Below the control panel on each end of a pallet shuttle sit a dome antenna and two sensor brackets. This part lies between them and the steel end plate. Both brackets' feet must stand 3 mm in front of the end plate.

With x from the middle and z above the rail: the antenna is 90 mm in diameter and centred at -100/56, with a 16 mm threaded neck that also passes the end plate and takes a nut behind it. The brackets' M4 screws go into threads of the end plate at -10/68, 10/68, 39/60, 58/68 and 58/56.

The control panel begins at z 103, a cover at x -146, and at one end switches fill the area beyond x 71 below z 44. Stay above z 8. It is in plain view and carries under 0.5 kg. 240 a year.

One flat plate can support all three devices, and the brackets' feet fix its thickness at 3 mm. Aluminium 5052 is light, and it is laser-cut, tumbled and powder-coated. There are no bends.

On the left the outline follows the antenna's 90 mm edge, so the dome is backed all round that side and no corner shows beyond it; 1 mm remains to the cover. From there the plate narrows into a strip that ends at x 70, with its upper edge at z 80. That backs both brackets' screws and stays clear of the switches.

A 16.3 mm hole takes the antenna's neck, whose nut clamps this plate and the end plate together. Five 4.5 mm holes let the brackets' screws through to the end plate, so the plate needs no screws of its own. The inner corner beside the dome is rounded to 60 mm.

CAD program (FreeCAD, mm):

```python
"""Antenna plate."""

from math import cos, radians, sin
import FreeCAD as App
import Part
from FreeCAD import Vector

CLEAR = {3: 3.4, 4: 4.5, 5: 5.5, 6: 6.6, 8: 9, 10: 11}
BAY_T = 3
LAMP_HOLE = 16.3
DOME_XZ, DOME_D = (-100, 56), 90
SENSOR_BRACKET_SCREWS, READER_BRACKET_SCREWS = [(39, 60), (58, 68), (58, 56)], [(-10, 68), (10, 68)]


def polar(r, angle):
    return r * cos(radians(angle)), r * sin(radians(angle))


def circles(d, points):
    """Holes through the plate."""
    return [Part.makeCylinder(d / 2, BAY_T + 2, Vector(x, y, -1)) for x, y in points]


def make_antenna_plate():
    around = lambda angle: Vector(*DOME_XZ, 0) + Vector(*polar(DOME_D / 2, angle), 0)
    arc = Part.Arc(around(62), around(180), around(-40)).toShape()
    corners = [(-40, 47), (20, 58), (34, 50), (70, 50), (70, 80), (-30, 80)]
    outline = Part.makePolygon([around(-40)] + [Vector(x, y, 0) for x, y in corners] + [around(62)])
    plate = Part.Face(Part.Wire([arc] + outline.Edges)).extrude(Vector(0, 0, BAY_T))
    bend = [e for e in plate.Edges if e.CenterOfMass.distanceToPoint(Vector(-40, 47, BAY_T / 2)) < 0.01]
    plate = plate.makeFillet(60, bend)
    holes = circles(LAMP_HOLE, [DOME_XZ])
    holes += circles(CLEAR[4], SENSOR_BRACKET_SCREWS + READER_BRACKET_SCREWS)
    return plate.cut(holes)


result = make_antenna_plate()
Part.show(result)
```
